The hollow forearms of a robot figure need closing on the side that faces a turning gondola. One design must serve both arms.

- Datum: the gondola's axis, at the front of the arm's steel face plate. That plate is 700 mm wide, from 615 below to 400 above; the cover is welded to it. Places are given across and up from the datum, seen from inside the arm.
- Plastic shells, 860 mm wide outside, run from 765 below to 680 above. M8 studs enter their sides 44 mm behind the datum, at heights −640, −370, −100, 90, 330 and 580. The shells' inner walls lie in the plane of the datum, and armour plates on their sides begin 75 mm behind it. The shells are black HDPE, held at their outer walls, up to 1.16 m from these studs. In the sun, 40 K warmer than when fitted, they creep up to 7 mm here, mostly toward the gondola.
- A bearing ring of 578 mm passes on the axis. A 156 mm pinion is drawn out 432 below it for service.
- Screws M8 pass at (±293, ±246).
- Rods and a key need a slot of 40 × 250 at (250, 195).
- 24 a year, outdoors.

This is a large, lightly loaded sheet, so it is one piece of 3 mm S235, laser-cut and folded twice. It is 1,445 mm high, the full height of the shells. Two lips, 68 mm deep, reach round the shells' sides and cover the line of studs.

The shells move and the steel does not. The twelve stud holes are therefore 24 mm for 8 mm studs, which gives 8 mm of slip each way for the 7 mm expected (1.16 m × 40 K × 0.15 mm per metre and kelvin). Holes of 16 mm would fall 3 mm short, so the studs would bind and strain the shells. The studs' 42 mm washers still cover the larger holes at full slip. The armour plates move with the shells, to 68 mm behind the datum. The lips end at 65 mm, 3 mm clear of them; lips 72 mm deep would be struck.

With their inner walls in the plane of the datum, the shells touch the back of the sheet and have no room to grow toward the gondola. Their designer is asked to set these walls back 8 mm and to leave the studs where they are. That leaves 1 mm between wall and sheet at the full creep.

The opening on the axis is 600 mm, 11 mm clear of the ring all round. The lower one is 190 mm, so the pinion can be drawn out through it. Four 11 mm holes pass the screws with room to adjust, and the upright slot matches the way for rods and key.

The idle arm uses only some of these openings. Cutting all of them in every cover costs a little laser time and saves a second part.

The part in CadQuery (millimetres):

```python
"""Arm cover, drawn where it stands on the right arm: x runs outward from the middle of the ride, y to the back, z up from the ground.

The brief's datum is at x = 2200, y = 0, z = 1700; its places across and up are y and z from there.
"""

import math
import cadquery as cq

CLEARANCE = {5: 5.5, 6: 6.6, 8: 9, 10: 11, 12: 13.5, 16: 17.5, 20: 22, 24: 26}  # ISO 273, medium
LUG = (30, 30, 10)
THIN = 2
A2_CENTRES = 6 * (120 + 24) // 2  # module, teeth of the ring and of the pinion
AXIS_Z = 1700
FACE_X = 2200
GUARD_R = 400
GUARD_LUG_ANGLES = (50, 130)
ROD_SLOT_AT = (250, 195)
ROD_SLOT = (40, 250)
ARM_HALF = 430
WRIST_Z, CUFF_Z = (935, 1690), (1694, 2380)  # bottom and top of the lower and of the upper plastic shell
ARM_COVER_T, ARM_COVER_LIP, ARM_STUD_X, ARM_STUD_Z, ARM_COVER_HOLES = 3, 68, 2244, (1060, 1330, 1600, 1790, 2030, 2280), (300, 95)
SLIP_HOLE = 24  # the shells' 8 mm studs creep up to 7 in it as the sun warms them


def polar(r, angle):
    return r * math.cos(math.radians(angle)), r * math.sin(math.radians(angle))


GUARD_LUG_R = math.sqrt((GUARD_R - THIN) ** 2 - (LUG[1] / 2 - 4) ** 2) - LUG[0] / 2
GUARD_SCREWS = [polar(GUARD_LUG_R, side * angle - 90) for side in (-1, 1) for angle in GUARD_LUG_ANGLES]


def make_arm_cover():
    """Closes the forearm toward the gondola; its lips are screwed to the shells."""
    x, y = FACE_X - ARM_COVER_T, ARM_HALF + ARM_COVER_T
    height = CUFF_Z[1] - WRIST_Z[0]

    # folded sheet, open toward +x
    inside = (
        cq.Workplane("XY", origin=(x + ARM_COVER_T, 0, WRIST_Z[0]))
        .box(ARM_COVER_LIP - ARM_COVER_T, 2 * ARM_HALF, height, centered=(False, True, False))
        .edges("|Z and <X")
        .fillet(ARM_COVER_T)
    )
    cover = (
        cq.Workplane("XY", origin=(x, 0, WRIST_Z[0]))
        .box(ARM_COVER_LIP, 2 * y, height, centered=(False, True, False))
        .edges("|Z and <X")
        .fillet(2 * ARM_COVER_T)
        .cut(inside)
    )

    # openings and guard screws in the web
    openings = (
        cq.Workplane("YZ", origin=(x, 0, AXIS_Z))
        .circle(ARM_COVER_HOLES[0])
        .extrude(ARM_COVER_T)
        .moveTo(*ROD_SLOT_AT)
        .slot2D(ROD_SLOT[1], ROD_SLOT[0], 90)
        .extrude(ARM_COVER_T)
        .moveTo(0, -A2_CENTRES)
        .circle(ARM_COVER_HOLES[1])
        .extrude(ARM_COVER_T)
        .pushPoints(GUARD_SCREWS)
        .circle(CLEARANCE[10] / 2)
        .extrude(ARM_COVER_T)
    )

    # stud holes through both lips
    studs = (
        cq.Workplane("XZ", origin=(0, y + 1, 0))
        .pushPoints([(ARM_STUD_X, z) for z in ARM_STUD_Z])
        .circle(SLIP_HOLE / 2)
        .extrude(2 * (y + 1))
    )
    return cover.cut(openings).cut(studs)


result = make_arm_cover()
```
